Four brackets hang a safety bar under a lift table's deck, so that the bar can rise when it meets an obstacle. Design the bracket.

Datum is the upright face of a steel plate inside the bar's rail, at the height of two M5 threads in it. These are 30 mm apart, along the rail. The plate shows through the rail's mouth, which reaches 13.5 mm above and below the threads.

The bar hangs on upright M8 studs, 22 mm in from that face and, along the rail, midway between the two threads. Round each stud a 20 mm spring presses down on the bracket's top, 12.5 mm above the threads, and a 24 mm disc carries it from below. The bar rises 20 mm and must also be able to tilt when only one side is lifted. Each bracket carries less than 30 N. Dry, indoors. Yearly need: 2000.

An angle does both jobs: one leg screws to the plate in the rail, the other reaches in to the stud. The load is tiny, so 3 mm mild steel is stiff enough.

The upright leg is 25 mm high and fits the 27 mm mouth with 1 mm to spare above and below, so it lies flat on the plate. It has two 5.5 mm holes at 30 mm. The top leg is 36 mm long, which puts 2 mm of steel beyond the disc's edge. The bracket is 50 mm long.

The stud's hole is 10 mm for an M8. That 1 mm of play all round lets the bar tilt without jamming on its studs.

It is laser-cut and takes one square bend. The screw holes are drilled after bending, so their height is true to the top face, and zinc plating follows.

The model, in build123d:

```python
"""Fixing plate. Angle that lies on a joining plate, in the rail's slot, and hangs the bar on a stud. The origin is its outer corner; the top leg runs along +y."""

from build123d import *

CLEAR = {3: 3.4, 4: 4.5, 5: 5.5, 6: 6.6, 8: 9, 10: 11, 12: 12.2}  # screw holes; M12 is a close fit
BAR_W = 12
BAR_WALL = 2
FIXING_T, FIXING_L, FIXING_H, FIXING_PITCH, FIXING_REACH = 3, 50, 25, 30, 36
FIXING_DROP = 11
BAR_SCREW_DROP = 23.5
STUD_AT = (90, 32)
STUD_HOLE = 10
JOINER_FACE = BAR_W - BAR_WALL


def folded_angle(length, height, reach, thickness):
    """Sheet with one square bend. Its outer corner lies on the x axis; one leg hangs down, and the other runs along +y."""
    with BuildPart() as angle:
        with BuildSketch(Plane.YZ) as section:
            Polygon((0, 0), (0, -height), (thickness, -height), (thickness, -thickness), (reach, -thickness), (reach, 0), align=None)
            fillet(section.vertices().sort_by_distance((thickness, -thickness))[0], thickness)
            fillet(section.vertices().sort_by_distance((0, 0))[0], 2 * thickness)
        extrude(amount=length / 2, both=True)
    return angle.part


with BuildPart() as angle:
    add(folded_angle(FIXING_L, FIXING_H, FIXING_REACH, FIXING_T))
    with Locations((0, STUD_AT[1] - JOINER_FACE)):
        Hole(STUD_HOLE / 2)
    with Locations(Plane.XZ), Locations((0, FIXING_DROP - BAR_SCREW_DROP)), GridLocations(FIXING_PITCH, 0, 2, 1):
        Hole(CLEAR[5] / 2)

result = angle.part
```
